Design the shaft that takes torque from a differential to a tendon drum in a robotic hand. Measure everything from the differential's middle.

- The side gear has a 4 mm D-shaped bore, with its flat 1.5 mm from the axis. The bore starts at 5.8 mm, its flat ends at 14.8 and its hub at 15.6.
- Two ball bearings with 4 mm bores lie at 16.5 to 20.5 mm and 52 to 56 mm. The shaft must slide into them by hand.
- The drum is clamped by an M2.5 set screw at 33, 36.5, 40 or 43.5 mm, depending on the layer. One shaft must suit all four. The tendon runs 4.5 mm nearer the differential than the screw.

The shaft must stay put endwise. At stall the tendon pulls 60 N and the torque is 0.375 N m. Yearly need: 40.

The worst bending comes with the tendon near the middle of the 35.5 mm between the bearings: 60 × 17 × 18.5 / 35.5 = 530 N mm. With the torque that is equivalent to √(530² + 0.75 × 375²) = 620 N mm. Even a 3.5 mm round would bear only about 150 MPa, so free-cutting 303 stainless is enough. The shaft is turned at its ends, ground to 3.99 mm for a sliding fit, and the flats are milled.

It is 50 mm long and ends level with the outer bearing. The first 9 mm have a flat 1.5 mm from the axis for the side gear. A second flat of the same depth runs from 23 to 41 mm along the shaft. That is 29 to 47 mm from the differential's middle, so it covers all four screw positions.

An E-clip groove, 3.2 mm across, starts 9.8 mm from the inner end. The clip sits in the gap between the gear's hub and the first bearing, and it stops the shaft in both directions.

The model, in build123d:

```python
"""Pair shaft, from its inner end at z = 0, which lies 6 mm from the differential's middle."""

from build123d import *

SHAFT_D = 3.99  # g6: it slides into its bearings by hand
SHAFT_BORE = 4.03
SHAFT_FLAT = 1.5  # from the axis
SHAFT_DRIVE_L = 9
SHAFT_GROOVE = (3.2, 9.8, 0.65)  # diameter, start, width, for an E-clip DIN 6799
SHAFTS = {"pair": (50, 23, 41), "lone": (43, 21, 34), "transfer": (33, 24, 33)}  # length, start and end of the set screw's flat
LOW = (Align.CENTER, Align.CENTER, Align.MIN)
kind = "pair"

length, start, end = SHAFTS[kind]
d, at, width = SHAFT_GROOVE
with BuildPart() as part:
    Cylinder(SHAFT_D / 2, length, align=LOW)
    chamfer(part.edges().filter_by(GeomType.CIRCLE), 0.3)
    with BuildSketch(Plane.XZ):
        with Locations((d / 2, at)):
            Rectangle(1, width, align=Align.MIN)
    revolve(axis=Axis.Z, mode=Mode.SUBTRACT)
    for low, high in ((0, SHAFT_DRIVE_L), (start, end)):
        with Locations((SHAFT_FLAT, 0, low)):
            Box(1, SHAFT_BORE, high - low, align=(Align.MIN, Align.CENTER, Align.MIN), mode=Mode.SUBTRACT)

result = part.part
```
